Twelve lift springs, two for each of six print heads set 60° apart on a turntable, hook into this part near the turntable's axis. It rests on six 14 mm posts that stand 32 mm high, 50 mm from the axis and one on each head's centreline, with M8 bolts through them, and it surrounds a hub 80 mm in diameter. The hooks, of 4.8 mm wire, take hold 106 mm out along each head's centreline and 48 mm to either side, and pull outwards with 435 N when a head is up and 600 N when it is down, while each head's heel, 50 mm wide, swings up through the part's level to within 102 mm of the axis; the press works indoors and 300 are made a year.

Opposite heads pull in opposite directions, so a single plate lets their springs work against each other. The posts then carry sideways only the difference between raised and lowered heads.

The plate is 6 mm S235, laser cut and zinc plated, 252 mm across with an 81 mm bore that clears the hub. Six scallops of 38 mm radius, centred 125 mm out, let the heels swing through with about 4 mm beside their corners. The tips left between the scallops carry the spring holes, two to a tip.

Each hole is 7 mm: wide enough for the hook's wire, and no smaller than the plate is thick, which suits laser cutting. About 6 mm of metal remains outside it, so a lowered head's spring shears the rim at only 600 / (2 x 6 x 6) = 8 MPa.

CAD program (build123d, mm):

```python
"""Anchor plate. Each spring hooks into a hole of its own; their pulls cancel across the plate."""

from build123d import *

HEAVY = 6
CLEAR = {8: 9, 10: 11, 12: 13.5}  # clearance holes
HUB_BOLT_R = 50
COUNT = 6
ANCHOR_D, ANCHOR_BORE, ANCHOR_X, ANCHOR_Y, ANCHOR_HOLE = 252, 81, 106, 48, 7  # the springs' plate, from the shaft
SCALLOP_X, SCALLOP_R = 125, 38  # room for the heels

with BuildPart() as part:
    with BuildSketch() as sketch:
        Circle(ANCHOR_D / 2)
        with PolarLocations(SCALLOP_X, COUNT):
            Circle(SCALLOP_R, mode=Mode.SUBTRACT)
        fillet(sketch.vertices(), 5)
        Circle(ANCHOR_BORE / 2, mode=Mode.SUBTRACT)
        with PolarLocations(HUB_BOLT_R, COUNT):
            Circle(CLEAR[8] / 2, mode=Mode.SUBTRACT)
        with PolarLocations(ANCHOR_X, COUNT), GridLocations(0, 2 * ANCHOR_Y, 1, 2):
            Circle(ANCHOR_HOLE / 2, mode=Mode.SUBTRACT)
    extrude(amount=HEAVY)

result = part.part
```
